The tailplane of a hand-launched drone slides forward into a slot through its foam fin and is glued there; this part lines the slot, keeps the foam from being crushed and centres the tailplane so that its elevator clears the rudder. Take the elevator's hinge line and the tailplane's mid-plane as datum: the tailplane is 8 mm thick with its rounded leading edge 70 mm ahead, the fin is about 16 mm thick at the front of the slot and 13 mm near the hinge line, and everything from the hinge line aft must stay free. In a hard manoeuvre the tailplane carries 6 N up or down, and in the worst case 3 N of that acts on one side only, 130 mm out. 20,000 a year.

I wrap the tailplane's nose, top and underside in one ABS moulding, open at the rear so that the tailplane enters from behind. The walls are about 1.5 mm thick. The seat ends 3 mm ahead of the hinge line, and at 17 mm wide it covers the foam's edges on both sides of the fin.

One-sided load rocks it: the seat is wider than the fin, so it bears on foam 67 mm long and on average 14 mm wide. 3 N × 130 mm over 67 × 14² / 6 is 390 / 2,190 mm³ = 0.18 MPa on the fin's foam, which is low.

Glue alone wouldn't set the sideways position. So a rib 1.4 mm wide runs round the outside on the centre plane and keys into the fin, and a second one inside, from 48 mm ahead of the hinge, keys into a groove in the tailplane. Walls taper from the middle toward both sides, so the mould parts across the middle.

CAD program (CadQuery, mm):

```python
"""Tail seat. The plastic edging of the tailplane's slot."""

import math
import cadquery as cq

GLUE = 0.05
TRAILING_EDGE = 3
TAIL = [(0, -70, 3, 54, 4), (100, -63, 3, 54, 4), (160, -54, 3, 54, 4), (200, -42, 3, 54, 4), (235, -24, 8, 54, 3.8),
        (258, -3, 24, 54, 3.2), (270, 20, 38, 53, 2.4), (275, 37, 44, 50, 1.7)]
SEAT_WALL, SEAT_WIDTH, SEAT_END = 1.5, 17, -3
SEAT_KEY, SEAT_KEY_HEIGHT, SEAT_KEY_FROM = 1.4, 1.2, -48  # ribs on the centre plane key the seat to the fin and the tailplane to the seat


def tan(degrees):
    return math.tan(math.radians(degrees))


def plank(plane, nose, shoulder, tail, half, edge=TRAILING_EDGE / 2):
    """A symmetric tail section: an elliptic nose, parallel sides to the shoulder, then a taper to a blunt edge."""
    length = 1 / (1 / (0.7 * (shoulder - nose)) + 1 / 60)
    arc = [(nose + length * (1 - math.sin(k * math.pi / 8)), half * math.cos(k * math.pi / 8)) for k in range(9)]
    ways = [(s * length * math.pi / 8, 0) for s in (-1, 1)]
    return (
        plane.spline(arc, tangents=ways, parameters=list(range(9)), scale=False)
        .lineTo(shoulder, -half)
        .lineTo(tail, -edge)
        .lineTo(tail, edge)
        .lineTo(shoulder, half)
        .close()
    )


def tail_root(y, by):
    """The tailplane's root section at y, grown all round and carried on aft."""
    _, nose, shoulder, tail, half = TAIL[0]
    return plank(cq.Workplane("XZ", origin=(0, y, 0)), nose - by, shoulder + 10, tail, half + by)


def loft(sections):
    return cq.Workplane(obj=cq.Solid.makeLoft([section.val() for section in sections], True))


half, lean = SEAT_WIDTH / 2, SEAT_WIDTH / 2 * tan(0.7)
reach = half + 2

outside = loft([tail_root(y, SEAT_WALL + 0.1 - lean * abs(y) / half) for y in (-half, 0, half)])
key = tail_root(SEAT_KEY / 2, SEAT_WALL + SEAT_KEY_HEIGHT).extrude(SEAT_KEY)
inside = loft([tail_root(y, GLUE + lean * abs(y) / half) for y in (-half - 1, 0, half + 1)])
rib = cq.Workplane(origin=(SEAT_KEY_FROM, -SEAT_KEY / 2, TAIL[0][4] - SEAT_KEY_HEIGHT)).box(
    -SEAT_KEY_FROM, SEAT_KEY, SEAT_KEY_HEIGHT + SEAT_WALL / 2, centered=False
)
end = (
    cq.Workplane("XY")
    .moveTo(SEAT_END, 0)
    .lineTo(SEAT_END - reach * tan(5), -reach)
    .lineTo(70, -reach)
    .lineTo(70, reach)
    .lineTo(SEAT_END - reach * tan(5), reach)
    .close()
    .extrude(20, both=True)
)

result = outside.union(key).cut(inside).union(rib).cut(end)
```
